This removable panel closes a robot's lower rear and carries its docking fittings. 2,000 a year.

Datum: centreline, y forward from 20 mm ahead of the drive axle, z from the floor.
- Charging bars, 146 x 21 x 10, at z 433 and 476, outer faces at y -230; 24 V, 40 A. Screws at x ±45.
- Water port: 20 mm shank at z 365, collar seat at y -182.
- Camera at z 551, front at y -184, screws 76 apart.
- Steel straps with front-to-rear M5 threads, rear faces at y -178: x ±40, z 255, and x 0, z 513.
- Flank pillars, M4: x ±310, y 40, z 207; x ±290, y -39, z 385.
- Side covers end along y + z = 375 at the centreline, which leans out to 383 at the flanks, and there at y 51.
- A skirt closes the body below, up to z 195.
- A folding pedal, 120 wide, stands at the middle, up to z 293 when folded. Its bracket reaches z 236 and, with the ends of its pins, x ±68; with the pedal swung down, the panel must come off rearward over it.
- Warm air must get out at the flanks.

Live contacts at 40 A sit in this panel, so it is flame-retardant ABS V0. Recesses, seats and a long boss in one shell call for injection moulding. The wall is 4 mm, but 2.3 to 2.4 mm at the sides of the grip recess and of the camera's slot in it.

A T-shaped recess has its floor at y = -182, so its inner face lies on the strap at -178 and two screws clamp it there through metal sleeves. The T's head holds the water port. Its stem, 135 mm wide, takes the folded pedal, and is notched 137 mm wide up to z = 240 so that, with the pedal swung down, the panel passes over the bracket, 0.5 mm clear of its pins' ends.

The bars sit in pockets with 2 mm to spare all round. Sleeves through 7.2 mm holes carry current and screw force, so the plastic isn't squeezed. A boss reaches forward to the strap at z = 513.

Each flank has nine slots, about 2.1 mm high in the wall, for air; they lie across the tool's draw and need slides. The port's hole and the four countersunk flank holes are drilled afterwards.

The part in CadQuery (millimetres):

```python
"""Rear panel."""

import math
import cadquery as cq

X, Y, Z = cq.Vector(1, 0, 0), cq.Vector(0, 1, 0), cq.Vector(0, 0, 1)
SIDES = (-1, 1)
CLEAR = {3: 3.4, 4: 4.5, 5: 5.5, 6: 6.6, 8: 9, 10: 11}  # clearance holes, ISO 273 medium
SLEEVE_HOLE = 7.5


def at(point, normal):
    """A plane whose z axis is the level normal; its y axis points up."""
    return cq.Plane(point, Z.cross(normal), normal)


def slope(degrees):
    return math.tan(math.radians(degrees))


WALL, SEAM, DRAFT = 4, 0.8, 1.5
WAIST_Y = 80  # the body is widest here
SKIN = [(140, 318, -214, 424, 2.4, 3.3), (290, 314, -214, 415, 2.4, 3.2), (440, 309, -214, 405, 2.4, 3.0), (590, 300, -213, 393, 2.4, 2.8),
        (740, 284, -210, 379, 2.4, 2.6), (890, 262, -202, 361, 2.4, 2.4), (1040, 235, -189, 340, 2.4, 2.3)]
STEP_LINE, STEP_HIGH, STEP_OUT = 374, 23, 14  # the arched step lies in the plane y + z = STEP_LINE
PANEL_FRONT_Y = 45
COVER_FOOT_Z = 196
CAMERA_WINDOW = (56, 16)
CAMERA_PITCH = 76
STRAP_Y, STRAP_TAP_X = -178, 40  # rear face of the straps that carry the rear covers, and their tapped holes
FRAME_X = 206
FRAME_T = 4
RECESS_Y = STRAP_Y - WALL
T_HEAD, T_STEM_W = dict(w=358, z0=289, z1=387), 135
GRIP = dict(w=146, z0=503, z1=563, y=-217, slot_z=538, slot_y=-188)
BAR_SIZE, BAR_ZS, BAR_SEAT_Y, BAR_SCREW_X = (146, 21, 10), (433, 476), -220, 45
PORT_HOLE, BAR_SLEEVE_D = 20.5, 7  # brass sleeves carry the current and the screws' force through the wall
LOCK_Z, PORT_Z, PANEL_SCREW_Z = 513, 365, 255
REAR_CAMERA_Z = 551
PEDAL_NOTCH_Z = 240  # with the pedal swung down, the panel comes off over its bracket
FLANK_FIXINGS = [(313.9, 40, 207, 100), (316.1, 64, 207, 100), (294.4, -39, 385, 80)]
VENT = dict(y=-28, z=290, long=44, high=1.8, pitch=4.5, count=9)


def quarter(a, b, n, lean=0.0, steps=8):
    """Even points on a quarter of a superellipse, from (a, 0) to (0, b). The lean gives draft at its first end."""
    fine = []
    for k in range(401):
        c, s = (abs(f(k * math.pi / 800)) ** (2 / n) for f in (math.cos, math.sin))
        fine.append(cq.Vector((a - lean * b * s) * c * (k < 400), b * s, 0))
    run = [0]
    for p, q in zip(fine, fine[1:]):
        run.append(run[-1] + (q - p).Length)
    points = [fine[0]]
    for k in range(1, steps):
        s = run[-1] * k / steps
        i = max(j for j, length in enumerate(run) if length <= s)
        points.append(fine[i] + (fine[i + 1] - fine[i]) * ((s - run[i]) / (run[i + 1] - run[i])))
    return points + [fine[-1]]


def half_ring(points, first, last):
    """A curve through even points with its end directions, closed by a chord."""
    ways = [cq.Vector(first).normalized() * (points[1] - points[0]).Length, cq.Vector(last).normalized() * (points[-1] - points[-2]).Length]
    curve = cq.Edge.makeSpline(points, tangents=ways, parameters=[float(k) for k in range(len(points))], scale=False)
    return cq.Wire.assembleEdges([curve, cq.Edge.makeLine(points[-1], points[0])])


def mirrored(points):
    """The points of the right side, then those of the left side."""
    return points + [cq.Vector(-p.x, p.y, p.z) for p in points[-2::-1]]


def section(z, half, rear, n_rear=2.4, inset=0.0, waist=WAIST_Y):
    """The rear half of the body's outline at height z, with draft toward the rear."""
    lean = slope(DRAFT)
    q = quarter(half - inset, waist - rear - inset, n_rear, lean)
    return half_ring(mirrored([cq.Vector(p.x, waist - p.y, z) for p in q]), (-lean, -1, 0), (-lean, 1, 0))


def rounded(w, h, r):
    if r * 2 < min(w, h):
        return cq.Sketch().rect(w, h).vertices().fillet(r)
    return cq.Sketch().slot(w - h, h)


def loft(floor, low, z_low, high, z_high):
    """A ruled body between two sketches at their heights over the floor."""
    low, high = low.moved(cq.Location((0, 0, z_low))), high.moved(cq.Location((0, 0, z_high)))
    return cq.Workplane(floor).placeSketch(low, high).loft(ruled=True).val()


def pocket(floor, w, h, r, deep=60, draft=3, grow=0.0):
    """The room of a drafted pocket that stands on its floor; with grow, the outside of a wall so thick round it."""
    flare = grow + (deep + grow) * slope(draft)
    return loft(floor, rounded(w + 2 * grow, h + 2 * grow, r + grow), -grow, rounded(w + 2 * flare, h + 2 * flare, r + flare), deep)


def peg(foot, d, long, draft=1):
    """A drafted boss or core pin, d across at its foot."""
    return cq.Solid.makeCone(d / 2, d / 2 + long * slope(draft), long, foot.origin, foot.zDir)


def panel_zone():
    """All that lies under the arched step and behind the rear panel's upright edges."""
    rings = []
    for x in (-345, 0, 345):
        out = abs(x) * slope(1)
        line, front = STEP_LINE + out * math.sqrt(2), PANEL_FRONT_Y + out
        corners = [(x, -340, 50), (x, front, 50), (x, front, line - front), (x, -340, line + 340)]
        rings.append(cq.Wire.makePolygon([cq.Vector(*p) for p in corners], close=True))
    return cq.Workplane(obj=cq.Solid.makeLoft(rings, True))


COUNTERSINK = 9  # for ISO 10642 M4
PANEL_FLANK_SCREWS = [at((s * x, y, z), X * s) for x, y, z, _ in (FLANK_FIXINGS[0], FLANK_FIXINGS[2]) for s in SIDES]


def countersunk(place):
    profile = [(0, 4), (COUNTERSINK + 8, 4), (CLEAR[4], (CLEAR[4] - COUNTERSINK) / 2), (CLEAR[4], -8), (0, -8)]
    body = cq.Workplane("XZ").polyline([(d / 2, z) for d, z in profile]).close().revolve(360, (0, 0, 0), (0, 1, 0))
    return body.val().moved(place.location)


def panel_body(inset):
    """The rear panel's body: it stands out from the skin, and comes back to it in an arched step."""
    def tilted(line, out, fuller):
        points = []
        for k in range(9):
            z = line
            for _ in range(4):
                low, high = next((p, q) for p, q in zip(SKIN, SKIN[1:]) if z <= q[0])
                half = low[1] + (high[1] - low[1]) * (z - low[0]) / (high[0] - low[0])
                p = quarter(half - inset, WAIST_Y - SKIN[1][2] + out - inset, SKIN[0][4] + fuller, slope(DRAFT))[k]
                z = line - (WAIST_Y - p.y)
            points.append(cq.Vector(p.x, WAIST_Y - p.y, z))
        return half_ring(mirrored(points), (-0.06, -1, 1), (-0.06, 1, -1))

    z, half, rear, _, n, _ = SKIN[0]
    foot = section(z, half, rear - STEP_OUT, n + 0.1, inset=inset)
    rings = [foot, tilted(STEP_LINE - STEP_HIGH - STEP_OUT + inset / 2, STEP_OUT, 0.1), tilted(STEP_LINE + 14 + inset * 0.9, -5, -0.03)]
    return cq.Workplane(obj=cq.Solid.makeLoft(rings, True))


def t_recess(grow):
    head = at((0, RECESS_Y, (T_HEAD["z0"] + T_HEAD["z1"]) / 2), -Y)
    return [pocket(head, T_HEAD["w"], T_HEAD["z1"] - T_HEAD["z0"], 16, 60, 5, grow), pocket(at((0, RECESS_Y, 230), -Y), T_STEM_W, 160, 6, 60, 4, grow)]


def grip_recess(grow):
    high, middle = GRIP["z1"] - GRIP["z0"], (GRIP["z1"] + GRIP["z0"]) / 2
    side = 0.55 * grow

    def ring(g):
        sketch = cq.Sketch().rect(GRIP["w"] + 2 * g, high + 2 * g)
        return sketch.vertices(">Y").fillet(3 + g).reset().vertices("<Y").fillet(42 + g)

    grip = loft(at((0, GRIP["y"], middle), -Y), ring(side), -grow, ring(side + 2), 30)
    slot = pocket(at((0, GRIP["slot_y"] + grow - side, (GRIP["slot_z"] + GRIP["z1"]) / 2 - 0.5), -Y), GRIP["w"] - 8, GRIP["z1"] - GRIP["slot_z"] - 2, 4, 45, 1, side)
    return [grip, slot]


def vents():
    """An oval of slots on each flank."""
    middle = (VENT["count"] - 1) / 2
    return [pocket(at((s * 284, VENT["y"] + k * 0.5, VENT["z"] + k * VENT["pitch"]), X * s), VENT["long"] * math.sqrt(1 - ((k - middle) / (middle + 1.5)) ** 2), VENT["high"], VENT["high"] / 2, 30, 0.6)
            for s in SIDES for k in range(VENT["count"])]


BAR_SCREWS = [(s * BAR_SCREW_X, BAR_SEAT_Y, z) for z in BAR_ZS for s in SIDES]
PANEL_SCREWS = [(s * STRAP_TAP_X, RECESS_Y, PANEL_SCREW_Z) for s in SIDES]
CAMERA_SCREWS = [(s * CAMERA_PITCH / 2, GRIP["slot_y"], REAR_CAMERA_Z) for s in SIDES]
LOCK_SCREW, PORT = (0, GRIP["y"], LOCK_Z), (0, RECESS_Y, PORT_Z)

seats = [(at((0, BAR_SEAT_Y, z), -Y), BAR_SIZE[0] + 4, BAR_SIZE[1] + 4, 6, 20, 2) for z in BAR_ZS]

outside = panel_body(0)
seam = cq.Workplane("XY", origin=(-SEAM / 2, -250, 180)).box(SEAM, 60, 440, centered=False).cut(panel_body(0.4))
outside = outside.cut(seam)  # the seam down its middle
for cutter in [*t_recess(0), pocket(at((0, RECESS_Y + 0.4, 310), -Y), SEAM, 76, 0.3, 1, 5), *grip_recess(0), *(pocket(*seat) for seat in seats)]:
    outside = outside.cut(cq.Workplane(obj=cutter))

room = panel_body(WALL)
for cutter in [*t_recess(WALL), *grip_recess(WALL), *(pocket(*seat, WALL) for seat in seats), peg(at((0, STRAP_Y, LOCK_Z), -Y), 11, 37)]:
    room = room.cut(cq.Workplane(obj=cutter))
_, y, z, long = FLANK_FIXINGS[2]
for s in SIDES:  # flat seats for the upper pillars
    room = room.cut(cq.Workplane(obj=pocket(at((s * (FRAME_X + FRAME_T + long + 6.07), y + 4, z), -Y), 12, 8, 1, 24, 0.6)))

foot_zone = (
    cq.Workplane("YZ")
    .polyline([(-350, COVER_FOOT_Z - 2), (100, COVER_FOOT_Z + 3), (100, 800), (-350, 800)])
    .close()
    .extrude(400, both=True)
)
keep = panel_zone().intersect(foot_zone)

holes = [(LOCK_SCREW, CLEAR[5], 42), *((p, SLEEVE_HOLE, 7) for p in PANEL_SCREWS), *((p, CLEAR[3], 7) for p in CAMERA_SCREWS),
         *((p, BAR_SLEEVE_D + 0.2, 7) for p in BAR_SCREWS)]
windows = [*(peg(at((x, y + deep, z), -Y), d, deep + 1, 0.5) for (x, y, z), d, deep in holes),
           pocket(at((0, GRIP["slot_y"] + 7, REAR_CAMERA_Z), -Y), *CAMERA_WINDOW, 8, 8, 1),
           pocket(at((0, RECESS_Y + 8, PEDAL_NOTCH_Z - 40), -Y), T_STEM_W + 2, 80, 2, 40, 0.6)]

# A moulded shell: its outer body less its windows and its room, as far as it lies on its side of the parting
panel = outside.cut(cq.Workplane().newObject(windows)).intersect(keep).cut(room)

panel = panel.cut(cq.Workplane().newObject(vents()))
panel = panel.cut(cq.Workplane(at(PORT, -Y)).workplane(offset=-6).circle(PORT_HOLE / 2).extrude(7))
panel = panel.cut(cq.Workplane().newObject([countersunk(p) for p in PANEL_FLANK_SCREWS]))

result = panel
```
